Inside the pedestal of a bench robot, three rails tie two side rails together, whose inner faces are 510 mm apart. The front two rails lie 170 mm apart and also carry the robot's mounting plate, which rests on their upper faces. Its M6 bolts come down at 70 mm either side of each rail's middle, and their nuts must be tightened from below. The robot weighs 16 kg with its load and tips the plate with up to 160 N m. The frame is welded and stands indoors. We need 450 rails a year.

A box tube, 30 × 30 × 2 mm in S235, is sawn to 510 mm, drilled and welded between the side rails.

Tipping puts 160 / 0.17 = 940 N on one rail, and weight adds about 40 N a bolt. Each bolt then brings some 510 N, 185 mm from the rail's end: 94 N m. At the drilled section that makes about 90 MPa, well under the steel's 235.

A bolt through both walls would squeeze the tube. So the upper wall has 7.5 mm holes and is clamped alone, while 16 mm holes in the lower wall let a socket reach the nuts. The 7.5 mm holes leave 1.5 mm of play for the weld's errors.

The rear rail is drilled too, though nothing uses its holes; one part then serves all three places.

The model, in build123d:

```python
"""Cross rail. The plate's bolts clamp the upper wall alone; a socket reaches their nuts through the lower one.

The rail is drawn along z, with its upper wall at -x.
"""

from build123d import *

PLATE_SCREWS = (70, 85)
TUBE, TUBE_WALL, LEG_AT, RAIL_HOLE, RAIL_ACCESS = 30, 2, 270, 7.5, 16  # frame
CROSS_RAIL_L = 2 * LEG_AT - TUBE


def box_tube(length, height=TUBE):
    """Along z, about its middle."""
    with BuildPart() as tube:
        with BuildSketch():
            RectangleRounded(height, TUBE, 2 * TUBE_WALL)
            RectangleRounded(height - 2 * TUBE_WALL, TUBE - 2 * TUBE_WALL, TUBE_WALL, mode=Mode.SUBTRACT)
        extrude(amount=length / 2, both=True)
    return tube.part


def rail_holes(side):
    return [Pos(side * TUBE / 2, 0, z) * Rot(0, 90 * side, 0) for z in (-PLATE_SCREWS[0], PLATE_SCREWS[0])]


with BuildPart() as rail:
    add(box_tube(CROSS_RAIL_L))
    for side, d in ((-1, RAIL_HOLE), (1, RAIL_ACCESS)):
        with Locations(*rail_holes(side)):
            Hole(d / 2, 2 * TUBE_WALL)

result = rail.part
```
